All the electrics of a control cabinet are fitted and wired on one plate at the bench, and the plate is then put in through the door. We build 60 a year.

The door's opening is 412 x 1,302 mm. Four M6 standoffs, 16 mm long, are pressed through the cabinet's 1.9 mm back and stand 14.1 mm out inside, 370 mm apart across and 1,170 mm apart in height. Nobody can get behind the plate afterwards.

It carries, all on M5 screws:

- two servo drives, 90 x 250 mm, with screws 270 mm apart in height;
- three inverters, 75 x 150 mm, with screws 170 mm apart in height;
- three mounting rails, 390 mm long, with screws 370 mm apart; modules on the first are up to 125 mm high, on the others 90 mm;
- three wire ducts, 390 x 40 mm, with screws 310 mm apart.

Together they weigh about 14 kg.

The door's opening limits the plate: 400 mm wide leaves 6 mm on each side, and 1,200 mm is enough for all the rows. Four 6.6 mm holes match the standoffs.

Since no hand gets behind, the devices screw into clinch nuts pressed in from the rear. Twenty-two 6.4 mm holes take them. The nuts stand 2 mm out, well within the 14.1 mm gap.

From the top, the rows are the tall modules, a duct, the breakers' rail, a duct, the two drives side by side, the three inverters, a duct and the last rail. Each duct lies between the rows that it serves.

Galvanised sheet, 3 mm thick, is firm enough for clinch nuts and 14 kg, and needs no paint. It is laser-cut flat with 5 mm corners, and has no bends.

The model, in build123d:

```python
"""Backplate."""

from functools import cache
from build123d import *

T3 = 3.04
CLEAR = {4: 4.5, 5: 5.5, 6: 6.6, 8: 9, 10: 11, 12: 13.5, 16: 17.5, 20: 22}
CLINCH = {5: (6.4, 8.7, 2), 6: (8.7, 11, 4)}  # self-clinching nuts: hole, body, height
BACKPLATE = (400, 1200)
BACKPLATE_SCREWS = [(x, z) for x in (-185, 185) for z in (-585, 585)]
DIN_Z, DIN_L, DUCT_Z = (500, 290, -480), 390, (395, 190, -370)
DRIVE_AT, INVERTER_AT = [(-120, 20), (0, 20)], [(x, -235) for x in (-120, 0, 120)]
PX = (1, 0, 0)
PY = (0, 1, 0)
PZ = (0, 0, 1)
CUT = Mode.SUBTRACT
ON_BASE = (Align.CENTER, Align.CENTER, Align.MIN)


def place(at, z=PZ, x=None):
    return Location(Plane(at, x_dir=x or (PX if abs(z[0]) < 0.9 else PY), z_dir=z))


def span(size, middle=0):
    return middle - size / 2, middle + size / 2


def at_z(points, z):
    return [(x, y, z) for x, y in points]


def bosses(points, way, d, length, mode=Mode.ADD):
    with Locations(*[place(p, way) for p in points]):
        Cylinder(d / 2, length, align=ON_BASE, mode=mode)


def holes(points, way, d, depth):
    bosses(points, way, d, depth, CUT)


def around(centres, pattern):
    return [(x + u, z + v) for x, z in centres for u, v in pattern]


DRIVE_SIZE, INVERTER_SIZE = (90, 250, 200), (75, 150, 145)


def ears(size):
    return [(0, y) for y in span(size[1] + 20)]


BOARD_SCREWS = around(DRIVE_AT, ears(DRIVE_SIZE)) + around(INVERTER_AT, ears(INVERTER_SIZE))
RAIL_SCREWS = [(x, z) for z in DIN_Z for x in span(DIN_L - 20)]
WIRE_DUCT_SCREWS = [(x, z) for z in DUCT_Z for x in span(DIN_L - 80)]


@cache
def make_backplate():
    with BuildPart() as p:
        with BuildSketch():
            RectangleRounded(*BACKPLATE, 5)
        extrude(amount=T3)
        holes(at_z(BACKPLATE_SCREWS, 0), PZ, CLEAR[6], T3)
        holes(at_z(BOARD_SCREWS + RAIL_SCREWS + WIRE_DUCT_SCREWS, 0), PZ, CLINCH[5][0], T3)
    return p.part


result = make_backplate()
```
